Behind this cover sits the battery of a small vehicle. A technician takes the cover off for each battery change, and it keeps dust and fingers out the rest of the time.

It lies flat on a welded frame, between two side panels that are 487.6 mm apart, and between the lid below and the roof 227 mm above it. The frame's opening is 360 mm wide and 194 mm high. Four M5 threads are fixed in the frame, 205 mm to each side of the middle, 13 and 214 mm above the lid. Welding can put them up to 0.7 mm out of place.

The only load is a hand or knee leaning on it. It is seen from outside and handled often. 200 a year.

This is a flat sheet on four screws, laser-cut from 1.2 mm DC01. At 486.6 x 226 mm it weighs about 1 kg, easy to hold with one hand while the other turns the screws. The frame supports it all round the opening, so it needs no folded edges.

It is 0.5 mm short of its neighbours on every side. That makes an even seam and lets it come straight off without scraping their paint. Its face is flush with the side panels and the roof, and no finger gets into a 0.5 mm seam, so without a knob it would have to be prised out with a blade. The knob sits on its middle line, 113 mm above the lid, where a pull brings the cover off without tilting it. An M5 screw holds the knob from behind, through a 5.5 mm hole, and is put in after powder coating.

The screw holes are 6.5 mm for M5, which gives 0.75 mm in every direction and covers the frame's welding error. A button head of 9.5 mm still hides the hole.

Because it is handled at each battery change, its cut edges are broken on both faces before powder coating; paint also holds better on them than on a sharp edge.

The part in CadQuery (millimetres):

```python
"""End panel."""

import cadquery as cq

GAP = 0.5
WIDE = {3: 4.2, 5: 6.5, 6: 7.5}  # holes whose screws span a welded or bolted frame
PEDESTAL_Y = 245
PEDESTAL_H = 230
ROOF_T = 3
PANEL_T = 1.2
PANEL_SCREW_Y = 205
PANEL_SCREW_Z = (13, 214)
KNOB_AT, KNOB_HOLE = (0, 113), 5.5  # an M5 screw from behind holds the knob that the cover is pulled off by
END_FRAME_Y = PEDESTAL_Y - PANEL_T
END_FRAME_H = PEDESTAL_H - ROOF_T

half = END_FRAME_Y - GAP
screw_u = PANEL_SCREW_Y

panel = (
    cq.Workplane("XZ", origin=(0, 0, END_FRAME_H / 2))
    .rect(2 * half, END_FRAME_H - 2 * GAP)
    .extrude(PANEL_T)
    .edges("|Y")
    .fillet(1)
)
screw_holes = (
    cq.Workplane("XZ")
    .pushPoints([(s * screw_u, z) for s in (-1, 1) for z in PANEL_SCREW_Z])
    .circle(WIDE[5] / 2)
    .extrude(PANEL_T)
)
knob_hole = cq.Workplane("XZ").center(*KNOB_AT).circle(KNOB_HOLE / 2).extrude(PANEL_T)

result = panel.cut(screw_holes).cut(knob_hole)
```
